Two fingers pull this piece to release a latch on a robot tool changer. Datum: the top of the latch's guide sleeve, plus outward.

- Sleeve: 6.8 mm across, with a flat end 5.8 mm across at 0. The piece rests on it and so stops the latch pin from going in too far.
- Lever surface at −3.2 mm, so fingers have little room underneath.
- Latch pin: M2 thread from +1.3 to +4.0, with a shoulder 2.4 mm across at 0 to tighten against.
- Nothing may stand past +11 mm.
- Pull: 9 N over 2.2 mm of travel, 100 N from a rough hand.
- Gloves, oil mist.
- 1,000 needed each year.

Fingers need an edge to pull on, and there are only 3.2 mm between the sleeve's top and the lever. So the knob flares outward: from 6 mm at its foot to 10 mm across, 2.6 mm higher up. The rim's underside then stands 5.8 mm above the lever, and a fingertip gets under it.

It is 3.5 mm high in all, far inside the limit. The pin's thread starts 1.3 mm up, so 2.2 mm of M2 thread carries the pull; threadlocker keeps it from working loose. The hole goes right through and lets the pin's end show.

The foot is flat and covers the sleeve's end, which is where the pin's spring brings it to rest. I turn and tap it from 303 stainless bar in one chucking, tumble the edges for the fingers and passivate it against the oil mist.

The part in CadQuery (millimetres):

```python
"""Knob."""

import cadquery as cq

EDGE_BREAK = 0.3
KNOB_THREAD = 2  # drawn up against the pin's neck, with threadlocker
KNOB_BASE_D = 6
KNOB_D = 10
KNOB_CONE_H = 2.6
KNOB_H = 3.5


def knob_profile():
    r = KNOB_D / 2
    return [(KNOB_BASE_D / 2, 0), (r, KNOB_CONE_H), (r, KNOB_H - EDGE_BREAK), (r - EDGE_BREAK, KNOB_H)]


knob = (
    cq.Workplane("XZ")
    .polyline([(0, 0), *knob_profile(), (0, KNOB_H)])
    .close()
    .revolve(360, (0, 0), (0, 1))
    .cut(cq.Workplane("XY").circle(KNOB_THREAD / 2).extrude(KNOB_H))
)

result = knob
```
